Needed: 600 a year of the triangular high-voltage sign for the top of a mains controller, at least 25 mm high so that it is recognised from a metre away. The panel is flat, powder coated and regularly wiped with alcohol. Taking the panel's centre as datum, a text label begins 11.5 mm to the reader's right and vent slots begin 66 mm towards the connector end, where the reader stands.

The sign's shape is given, an equal-sided triangle, so only size and film are open. A side of 37 mm before rounding gives a label about 30 mm high and 35 mm wide. That is above the 25 mm asked for and fits beside the text label without reaching the vents.

I round the three points to 1.5 mm; a sharp 60 degree point would peel under the cloth. The label is die cut from 0.1 mm self-adhesive polyester, which withstands alcohol. Ordinary ink on its face may not, so the film is clear and the sign is printed on its back, between film and adhesive.

CAD program (OpenSCAD, mm):

```openscad
// Voltage label, without its print. The origin is the triangle's centre, not the panel's;
// the sign's top points to -Y, away from the reader at the connector end.

$fn = 96;

LABEL_R = 1.5;
FILM = 0.1;
TRIANGLE_SIDE = 37;

module outline() {
    offset(r = LABEL_R)
        offset(delta = -LABEL_R)
            rotate(-90)
                circle(r = TRIANGLE_SIDE / sqrt(3), $fn = 3);
}

module label() {
    linear_extrude(height = FILM)
        outline();
}

label();
```
